- End piece of a gel frame: guides two wedge bars that clamp glass, front and back. One design for both ends.
- Datum: frame's centre, z = 0 at the cheek's foot.
- Core post: y ±14, end face x = 108, hollow and open outward over y ±8, with bosses for M5 threads at z = 35, 80, 125, 170, 202.
- Glass: edge at x = 100, stands at z = 3, from y = ±14 outward.
- Bars: x = 82 to 102, feet at z = 6, backs with 25° flats at 36 pitch, the first in line with y = 35.5, z = 0. They travel 8 up and 3 down. Each has a 7 mm side pin at y = ±35, z = 159.
- Screws M8 x 1.25 at (92, ±40) push the bars down at z = 198. Each bar then pushes outward with 450 N.
- Catch nubs, 5 mm, enter at y = ±37, z = 202.
- For casting, an 8 mm nub at x = 105 to 113, circling by 2 about y = 0, z = 18, pulls the cheek down 2, with 215 N.
- Room: in the tank x 118, y ±57, but y ±54 from x = 101 outward, beside a cooling tube. On the casting base x 113, y ±43 up to z = 5, and x 116 up to z = 35, but x 113 in front of the casting nub's 14 mm shaft.
- Wet, 4 to 45 °C. 3,000 a year.

Front and back bars push apart with 450 N each, so the cheek is a stiff bridge in 30% glass-filled PBT. The weakest section is the 4 mm band over the core post, less its holes: 450 x 18 / (155 x 4²/6) = 20 MPa, low for this material.

The inner side is open, so the mould pulls along x and forms all six ramps at once. The outside follows the waves, which keeps the wall at 4. The roof is 9.5 thick and collars add 2.5, giving the screws 12 mm of thread; pockets behind the holes keep the section even. A slide cores the holes, which are then tapped.

A channel 28.6 wide locates the core post. Ledges at z = 3 carry the glass. Slots 7.6 wide, inclined at 25°, let the pins follow the bars. The casting nub pulls on a window 16 x 12 whose flat sill lies at z = 14, 2 above the nub's lowest point. Turned by 180°, the same piece fits the other end, so one tool serves both.

CAD program (build123d, mm):

```python
"""Cheek."""

from math import radians, tan
from build123d import *

DRAFT = 0.5
DOWN = (Align.CENTER, Align.CENTER, Align.MAX)
FOOTED = (Align.CENTER, Align.MIN)
LEDGE_X, LEDGE_Z = 96, 3  # the plates stand on ledges of the cheeks
CORE_Y = 14
CHAMBER_X = 83
CORE_X = 108
FIX_CLEAR = 5.5
FIX_HEAD = 10
FIX_Z = [35 + 45 * i for i in range(4)]
WAVES, WAVE, RAMP, RAMP_ANGLE, VALLEY_Y = 6, 36, 27, 25, 35.5  # a finger frees a stuck wedge
SLOPE = tan(radians(RAMP_ANGLE))
CHEEK_H, CHEEK_WALL, CHEEK_ROOF, WEB_X, MOUTH_Y = WAVES * WAVE, 4, 9.5, 102, 32.5
COLLAR_D, COLLAR_Z = 13, CHEEK_H + 2.5  # roof and collar give the screw 12 of thread
FACE_X, BAND_X = WEB_X + CHEEK_WALL, CORE_X + CHEEK_WALL
CLAMP_W = 19.4
CLAMP_FOOT = 6
TOOTH = 18
PLAY = 0.3
CLAMP_X, CLAMP_TOP = WEB_X - PLAY - CLAMP_W / 2, CHEEK_H - WAVE + TOOTH
LIFT, OVERTRAVEL = 8, CLAMP_FOOT - LEDGE_Z  # without glass the clamp lands on the ledge
PIN_Y = 35
PIN_Z = 159
PIN_D = 7
SLOT_D, SLOT_HOOK, HOOK_DEPTH = PIN_D + 2 * PLAY, (8, 3), 1  # the slot's hook is blind, so the pin can't enter it
PIN_REST = Vector(PIN_Y + LIFT * SLOPE, PIN_Z + LIFT) - Vector(SLOPE, 1).normalized() * PLAY
SCREW_Y = 40
SCREW_D = 8
SCREW_POINT, SCREW_TIP = 4, 6  # length and diameter of the screw's plain point
CLIP_Z = 202
NUB_Y = 37
NUB_D = 5
CAM_Z = 15
CAM_THROW = 2
CAM_NUB = 8
CAM_HOLE = 12
CAM_PULL = 2


def wave_outline():
    """The cheek's inside, seen from its web: ramps that close in on the glass toward the foot."""
    side = [(VALLEY_Y + dz * SLOPE, i * WAVE + dz) for i in range(WAVES) for dz in (0, RAMP)]
    side[0] = (VALLEY_Y - 10 * SLOPE, -10)
    side[-1] = (VALLEY_Y + (WAVE - CHEEK_WALL) * SLOPE, CHEEK_H - CHEEK_WALL)
    return side


def cheek_form():
    """The cheek's outside, with its raised band, the countersinks and the hooks of the pins' slots."""
    side = wave_outline()
    with BuildPart() as form:
        with BuildSketch(Plane.YZ.offset(CHAMBER_X)) as waves:
            Polygon(*side, *[(-y, z) for y, z in reversed(side)], align=None)
            offset(amount=CHEEK_WALL, kind=Kind.INTERSECTION)
            fillet(waves.vertices(), 4.5)
        extrude(amount=FACE_X - CHAMBER_X, taper=DRAFT)
        fillet(form.edges().group_by(Axis.X)[-1], 2.5)
        with BuildSketch(Plane.YZ.offset(WEB_X)):
            with Locations((0, -10)):
                Rectangle(2 * (CORE_Y + CHEEK_WALL + 0.5), CHEEK_H + 9, align=FOOTED)
        extrude(amount=BAND_X - WEB_X, taper=2)
        fillet(form.edges().group_by(Axis.X)[-1].filter_by(Axis.Z), 3)
        split(bisect_by=Plane((CHAMBER_X, 0, 0), z_dir=(-tan(radians(DRAFT)), 0, 1)))
        with Locations(Plane.YZ.offset(BAND_X)), Locations(*[(0, z) for z in FIX_Z]):
            Cone(FIX_CLEAR / 2, FIX_HEAD / 2, (FIX_HEAD - FIX_CLEAR) / 2, align=DOWN, mode=Mode.SUBTRACT)
        with BuildSketch(Plane.YZ.offset(FACE_X)):
            SlotCenterPoint(PIN_REST - Vector(SLOT_HOOK) * 0.6, PIN_REST - SLOT_HOOK, SLOT_D - 1)
            mirror(about=Plane.YZ)
        extrude(amount=-HOOK_DEPTH, taper=5, mode=Mode.SUBTRACT)
    return form.part


def roof_cores():
    """The screws' core holes in the cheek's roof, and a pocket behind each that keeps the wall even."""
    with BuildPart() as cores:
        with Locations((CLAMP_X, SCREW_Y, COLLAR_Z + 1), (CLAMP_X, -SCREW_Y, COLLAR_Z + 1)):
            Cone(3.2, 3.35, COLLAR_Z + 1 - CHEEK_H + CHEEK_ROOF, align=DOWN)
        with BuildSketch(Plane.XY.offset(CHEEK_H + 1)):
            with Locations((WEB_X - 1, 0)), GridLocations(0, 2 * SCREW_Y, 1, 2):
                RectangleRounded(3.5, 9, 1)
        extrude(amount=1.5 - CHEEK_ROOF, taper=1)
    return cores.part


def cheek_moulding():
    side = wave_outline()
    boss = SCREW_Y + 6
    side += [(boss, CHEEK_H - CHEEK_WALL), (boss, CHEEK_H - CHEEK_ROOF), (MOUTH_Y, CHEEK_H - CHEEK_ROOF), (MOUTH_Y, CHEEK_H + 5)]
    with BuildPart() as cheek:
        add(cheek_form())
        with BuildSketch(Plane.YZ.offset(CHAMBER_X)) as room:
            Polygon(*side, *[(-y, z) for y, z in reversed(side)], align=None)
            fillet(room.vertices(), 0.8)
        extrude(amount=WEB_X - CHAMBER_X, taper=DRAFT, mode=Mode.SUBTRACT)
        with Locations((CHAMBER_X, 0, CHEEK_H - CHEEK_WALL)):  # the bosses stand back from the open side
            Box(5, 2 * boss, CHEEK_ROOF - CHEEK_WALL + 1, align=DOWN, mode=Mode.SUBTRACT)
        with BuildSketch(Plane.YZ.offset(CHAMBER_X)):  # reliefs in the top ramps let the screws' points follow a thin stack
            with Locations((0, CLAMP_TOP - OVERTRAVEL - PLAY)):
                RectangleRounded(2 * (SCREW_Y + PLAY) + SCREW_TIP, SCREW_POINT, 0.5, align=FOOTED)
        extrude(amount=CLAMP_X + SCREW_D / 2 - CHAMBER_X, taper=DRAFT, mode=Mode.SUBTRACT)
        with Locations((CLAMP_X, SCREW_Y, COLLAR_Z), (CLAMP_X, -SCREW_Y, COLLAR_Z)):
            Cone(COLLAR_D / 2 + 0.1, COLLAR_D / 2, CHEEK_WALL, align=DOWN)
        with BuildSketch(Plane.YZ.offset(WEB_X)):  # ledges
            with GridLocations(CORE_Y + VALLEY_Y + 2, 0, 2, 1), Locations((0, LEDGE_Z)):
                Rectangle(VALLEY_Y + 2 - CORE_Y, LEDGE_Z - 0.5, align=(Align.CENTER, Align.MAX))
        extrude(amount=LEDGE_X - WEB_X, taper=DRAFT)
        with BuildSketch(Plane.YZ.offset(WEB_X)):  # the channel that takes the core's post
            Rectangle(2 * (CORE_Y + PLAY), 3 * CHEEK_H)
        extrude(amount=CORE_X - WEB_X, taper=1, mode=Mode.SUBTRACT)
        with BuildSketch(Plane.YZ.offset(WEB_X)):  # slots for the clamps' pins
            end = Vector(PIN_Y, PIN_Z) - Vector(SLOPE, 1) * (OVERTRAVEL + 1)
            SlotCenterPoint((PIN_REST + end) / 2, end, SLOT_D)
            mirror(about=Plane.YZ)
        extrude(amount=CHEEK_WALL, taper=DRAFT, mode=Mode.SUBTRACT)
        with Locations(Plane.YZ.offset(BAND_X)):
            with Locations(*[(0, z) for z in FIX_Z + [CLIP_Z]]):
                Hole(FIX_CLEAR / 2)
            with Locations((NUB_Y, CLIP_Z), (-NUB_Y, CLIP_Z)):
                Hole(NUB_D / 2 + 0.8, BAND_X - WEB_X)
        with BuildSketch(Plane.YZ.offset(CORE_X)):  # the cam's nub pulls on this window's flat sill
            with Locations((0, LEDGE_Z + CAM_Z - CAM_THROW - CAM_NUB / 2 + CAM_PULL)):
                RectangleRounded(CAM_HOLE + 4, CAM_HOLE, CAM_NUB / 2, align=FOOTED)
        extrude(amount=CHEEK_WALL, taper=DRAFT, mode=Mode.SUBTRACT)
        add(roof_cores(), mode=Mode.SUBTRACT)
    return cheek.part


with BuildPart() as cheek:
    add(cheek_moulding())
    with Locations((CLAMP_X, SCREW_Y, COLLAR_Z), (CLAMP_X, -SCREW_Y, COLLAR_Z)):
        Hole(SCREW_D / 2, COLLAR_Z + 1 - CHEEK_H + CHEEK_ROOF)

result = cheek.part
```
